This is the corner skin of a robot vehicle's lower tier, and it carries an emergency stop button.

Heights are from the floor. The corner is a 45° face, 79 mm wide. The walls beside it stand from 202 mm up to a crease at 365 mm. There they fold inward at 45° and rise another 43 mm, tapering by 43 mm at each end; your skin must continue that line with even seams. A plate lies above, at 410 mm.

A steel post stands flat against the inside from 208 to 359 mm. It has a Ø40 window at 274 mm for the button's nut, and M4 threads at 226 and 322 mm on the centre line. The button needs a Ø22.3 hole, has a Ø30 collar, and may be struck with 200 N. Forty a year.

The skin is 1.5 mm DC01, cut by laser, folded once and powder coated together with its post, to which it is spot-welded.

The fold follows from the neighbours. They move in by 43 mm on both sides, so the corner moves in by 43 × √2 = 60.8 mm while it rises 43. That needs a bend of 54.7° and a run of 74.5 mm. The neighbours' taper keeps the corner's width constant, so the flap is a plain rectangle. It ends 2 mm under the plate above. The skin is 76.8 mm wide, which leaves 1.2 mm on its own side of each seam.

The button's hole sits over the post's window. A blow reaches the post across a 5 mm ring of sheet between collar and window. There it bends the sheet by about 200 / (π × 30) × 2.5 = 5.3 N mm per mm, or 14 MPa. Two Ø4.5 holes take the M4 screws into the post.

CAD program (CadQuery, mm):

```python
"""Stop corner. It lies on its outer face: x runs along it, y up from the floor, and z inward."""

import math
import cadquery as cq

CORNER = 56
BAND_UNDER = 410
FLOOR_UNDER = 202
SKIN = 1.5
SKIN_GAP = 1.2
SKIN_FOLD = 43
LOWER_CREASE = BAND_UNDER - SKIN_FOLD - 2
BUTTON_HOLE = 22.3
STOP_Z = 274
STOP_SCREWS = 96  # one above and one below each stop button
CLEARANCE = {3: 3.4, 4: 4.5, 5: 5.5, 6: 6.6, 8: 9, 10: 11}

CORNER_WIDTH = CORNER * math.sqrt(2)


def setback(angle, thick):
    """From a bend's outer corner to its start; the inner radius is one thickness."""
    return 2 * thick * math.tan(math.radians(angle / 2))


def panel(width, bottom, crease):
    """One skin of a tier, whose top folds inward. A corner's flap lies flatter, so that it meets its neighbours along straight seams."""
    angle, run = math.degrees(math.atan(math.sqrt(2))), SKIN_FOLD * math.sqrt(3)
    top = crease - setback(angle, SKIN)
    length = run - setback(angle, SKIN)

    def on_bend(radius, turn, along=0.0):
        """A point (y, z) at that radius and turn of the bend, or further along the flange."""
        a = math.radians(turn)
        return (
            top + radius * math.sin(a) + along * math.cos(a),
            2 * SKIN - radius * math.cos(a) + along * math.sin(a),
        )

    return (
        cq.Workplane("YZ")
        .moveTo(bottom, 0)
        .lineTo(top, 0)
        .threePointArc(on_bend(2 * SKIN, angle / 2), on_bend(2 * SKIN, angle))
        .lineTo(*on_bend(2 * SKIN, angle, length))
        .lineTo(*on_bend(SKIN, angle, length))
        .lineTo(*on_bend(SKIN, angle))
        .threePointArc(on_bend(SKIN, angle / 2), (top, SKIN))
        .lineTo(bottom, SKIN)
        .close()
        .extrude(width / 2 - SKIN_GAP, both=True)
    )


openings = (
    cq.Workplane("XY", origin=(0, STOP_Z, 0))
    .circle(BUTTON_HOLE / 2)
    .pushPoints([(0, -STOP_SCREWS / 2), (0, STOP_SCREWS / 2)])
    .circle(CLEARANCE[4] / 2)
    .extrude(SKIN)
)

result = panel(CORNER_WIDTH, FLOOR_UNDER, LOWER_CREASE).cut(openings)
```
